This cover closes the right flank of a quadcopter's body from x = −33 to 64, measured from the body's centre toward the tail; heights start at the floor plate and the roof plate is 25 mm up. Posts of 5 mm stand at (26.5, 12.5) and (61, 10.5), and a tail cover takes the second post from 3.6 mm up. The tail cover's sides stand at y = 14.65 from x = 57 to 63. The nose cover offers a tongue 1.4 mm wide and 1.6 mm long at y = 12.5. Circuit boards reach y = 19 near the centre, with 1.6 mm motor wires beside them. Near x = 0 the floor's edge is at y = 20.75, but for a notch 5.2 mm wide at x = 0 itself, and the roof's is at 23.3. Three wires enter from each of two arms, at 48° to the x axis, about 32 mm from the centre. A 1.1 mm antenna lead leaves beside the front arm's wires. The left flank's mirror image must pass a USB-C plug, 12.35 x 6.5 mm, at x = −3, about 12 mm up. A transmitter at x = 43.5 needs air. A hand may press with 40 N, even low down near x = −4. Volume: 300 a year.

A thin pierced wall can't take a 40 N thumb by itself, so it has to lean on the plates. A tab 17 mm long hangs 1.8 mm below the floor's top and meets its edge on both sides of the notch. A lip 25 mm long rises 1.5 mm above the roof's underside and meets its edge. Both have 0.25 mm of play. The wall's own strength round the window is to be tested.

I print it in PA12 powder, which is tough and needs no supports in the openings. The wall is 2.4 mm thick, 2.1 to 2.3 mm on the bulge's slopes, and thinned to 1.6 mm beside the tail cover. It bulges to y = 24.5, which leaves 3.1 mm beside the boards for the wires.

Sleeves with 5.3 mm bores hold it on the two posts; the rear one is only 3.3 mm high, under the tail cover. A groove takes the nose's tongue. The large window's waist passes the USB plug on the left flank. Twenty-three hexagonal holes air the transmitter, and two notches 6.5 mm high, cut in line with the arms, let the wires in and the antenna lead out.

Powder prints vary by some 0.3 mm. A wall that filled the 25 mm between the plates, or a rear sleeve that filled the 3.6 mm under the tail cover, would keep the roof off its posts if it came out tall. So both tops stand 0.3 mm lower, at 24.7 and 3.3 mm, and the lip starts from the lower top. That leaves 2.0 mm of wall over the large window and 1.1 mm over the top row of holes. The tail cover is printed too and fills the height from 3.6 mm up to the roof, so I have asked its designer to take 0.3 mm off its top.

The model, in CadQuery:

```python
"""Right panel."""

import math
import cadquery as cq

ARM_ANGLE = 48  # from the body's axis
BAY = 25
PRINT_PLAY = 0.25
TOP_PLAY = 0.3  # under the top plate and under the tail, so that a tall print doesn't lift them
NOSE_END_X = -33
PANEL_END_X = 64
BODY_HALF, BULGE_HALF = 16.5, 24.5
BULGE_X, WAIST_X = (-20.5, 16.5), 27
NOSE_POST = (-37, 12.5)
REAR_POST = (61, 10.5)
MID_POST = (26.5, 12.5)
SLEEVE_D, SLEEVE_BORE = 8, 5.3
FLOOR_WAIST = (10.5, 20.75, 4)
ROOF_RECESS = (23.3, 5)  # half width between the bulge's corners, run-in
TONGUE_L, TONGUE_W, GROOVE_WALL = 1.6, 1.4, 1.3  # holds the side panel's front end
PANEL_WALL, PANEL_END_WALL = 2.4, 1.6  # thinner beside the tail
PANEL_LIP = (25, 1.5)  # length, and height above the top plate's underside; it bears on that plate's edge
PANEL_TAB = (17, 2, 1.8)  # length, thickness and reach below the deck; it bears on the bottom plate's edge
LEAF_WINDOW_X = -4
LEAF_WINDOW = [(-5.6, 0, 0.6), (-13.5, 7.5, 1.2), (-8, 10.3, 4), (0, 9.8, 6), (5.6, 4.2, 0.6), (8.5, 10, 1), (11.5, 6.8, 2.5), (10.8, 2.8, 2), (7.5, 0, 0.6)]
VENT_X, VENT_PITCH, VENT_FLATS, VENT_ROWS = 44, 5.5, 2.8, (5, 4, 5, 4, 5)
WIRE_NOTCH_H, WIRE_NOTCH = 6.5, {-1: (-9.5, 0.3), 1: (-7, 3)}  # across the front and the rear arm
KNUCKLE_H, PANEL_HEEL_X = 3.6, 59  # the knuckle's room, up to the tail
TAIL_X = 57


def on_arm(along, across, sx=1, sy=1):
    """A place on an arm; across counts toward the body's flank."""
    c, s = math.cos(math.radians(ARM_ANGLE)), math.sin(math.radians(ARM_ANGLE))
    return sx * (along * c - across * s), sy * (along * s + across * c)


def both_sides(half):
    """The corners of one side, followed by their mirror image."""
    return [*half, *[(x, -y, r) for x, y, r in reversed(half) if y]]


def outline(corners):
    """A face with straight sides through corners (x, y, radius)."""
    shape = cq.Sketch().polygon([c[:2] for c in corners + corners[:1]])
    for x, y, radius in corners:
        if radius:
            shape = shape.reset().vertices(cq.selectors.NearestToPointSelector((x, y, 0))).fillet(radius)
    return shape.reset()


start = NOSE_END_X + PRINT_PLAY
skin = [(start, BODY_HALF, 0), (BULGE_X[0], BULGE_HALF, 2), (BULGE_X[1], BULGE_HALF, 2), (WAIST_X, BODY_HALF, 2), (PANEL_END_X, BODY_HALF, 0)]
shift, back, cheek = PANEL_WALL / 4, start + TONGUE_L + GROOVE_WALL, NOSE_POST[1] - TONGUE_W / 2 - PRINT_PLAY - GROOVE_WALL
lining = [(PANEL_END_X, BODY_HALF - 0.6, 0), (PANEL_END_X - 1, BODY_HALF - PANEL_END_WALL, 0), (TAIL_X, BODY_HALF - PANEL_END_WALL, 0),
          (TAIL_X - 1, BODY_HALF - PANEL_WALL, 0), (WAIST_X - shift, BODY_HALF - PANEL_WALL, 0), (BULGE_X[1] - shift, BULGE_HALF - PANEL_WALL, 1),
          (BULGE_X[0] + shift, BULGE_HALF - PANEL_WALL, 1), (back, BODY_HALF - shift, 0), (back, cheek, 0), (start, cheek, 0)]
panel = cq.Workplane("XY").placeSketch(outline(skin + lining)).extrude(BAY - TOP_PLAY)
panel = panel.union(cq.Workplane("XY").center(MID_POST[0], MID_POST[1] + 0.1).circle(SLEEVE_D / 2).extrude(BAY - TOP_PLAY))
panel = panel.cut(  # groove for the nose's tongue
    cq.Workplane("XY").center(NOSE_END_X, NOSE_POST[1])
    .rect(2 * (TONGUE_L + PRINT_PLAY), TONGUE_W + 2 * PRINT_PLAY).extrude(BAY)
)

lip_width = BULGE_HALF - ROOF_RECESS[0] - PRINT_PLAY
panel = panel.union(
    cq.Workplane("XY", origin=(sum(BULGE_X) / 2, BULGE_HALF - lip_width, BAY - TOP_PLAY))
    .box(PANEL_LIP[0], lip_width, PANEL_LIP[1] + TOP_PLAY, centered=(True, False, False))
)

length, thickness, reach = PANEL_TAB
face = FLOOR_WAIST[1] + PRINT_PLAY
panel = panel.union(  # tab that backs the lower edge, with a lead-in
    cq.Workplane("YZ")
    .polyline([(face + 0.5, -reach), (face + thickness, -reach), (face + thickness, 2 * thickness), (face, thickness), (face, 0.5 - reach)])
    .close().extrude(length / 2, both=True)
)
panel = panel.cut(  # the lower rear corner runs on into the tail's slope
    cq.Workplane("XZ")
    .polyline([(PANEL_HEEL_X, 0), (PANEL_END_X, 0), (PANEL_END_X, KNUCKLE_H)])
    .close().extrude(-BULGE_HALF)
)

# knuckle under the tail
knuckle = cq.Workplane("XY").center(*REAR_POST).circle(SLEEVE_D / 2).extrude(KNUCKLE_H - TOP_PLAY)
knuckle = knuckle.union(
    cq.Workplane("XY", origin=(REAR_POST[0] - SLEEVE_D / 2, REAR_POST[1], 0))
    .box(SLEEVE_D / 2, BODY_HALF - PANEL_END_WALL / 2 - REAR_POST[1], KNUCKLE_H - TOP_PLAY, centered=False)
)
panel = panel.union(knuckle)
panel = panel.cut(cq.Workplane("XY").pushPoints([MID_POST, REAR_POST]).circle(SLEEVE_BORE / 2).extrude(BAY))

panel = panel.cut(
    cq.Workplane("XZ", origin=(LEAF_WINDOW_X, 0, BAY / 2))
    .placeSketch(outline(both_sides(LEAF_WINDOW))).extrude(-BULGE_HALF)
)

# vents, with a corner of each hexagon upward
vents = [
    ((row - 2) * VENT_PITCH * math.sin(math.radians(60)), (i - (count - 1) / 2) * VENT_PITCH)
    for row, count in enumerate(VENT_ROWS)
    for i in range(count)
]
panel = panel.cut(
    cq.Workplane(cq.Plane(origin=(VENT_X, BODY_HALF, BAY / 2), xDir=(0, 0, 1), normal=(0, -1, 0)))
    .pushPoints(vents)
    .polygon(6, VENT_FLATS / math.cos(math.radians(30)))
    .extrude(PANEL_WALL, both=True)
)

for sx, (a, b) in WIRE_NOTCH.items():
    panel = panel.cut(
        cq.Workplane("XY")
        .polyline([on_arm(along, across, sx) for along, across in ((26, a), (38, a), (38, b), (26, b))])
        .close().extrude(WIRE_NOTCH_H)
    )

result = panel
```
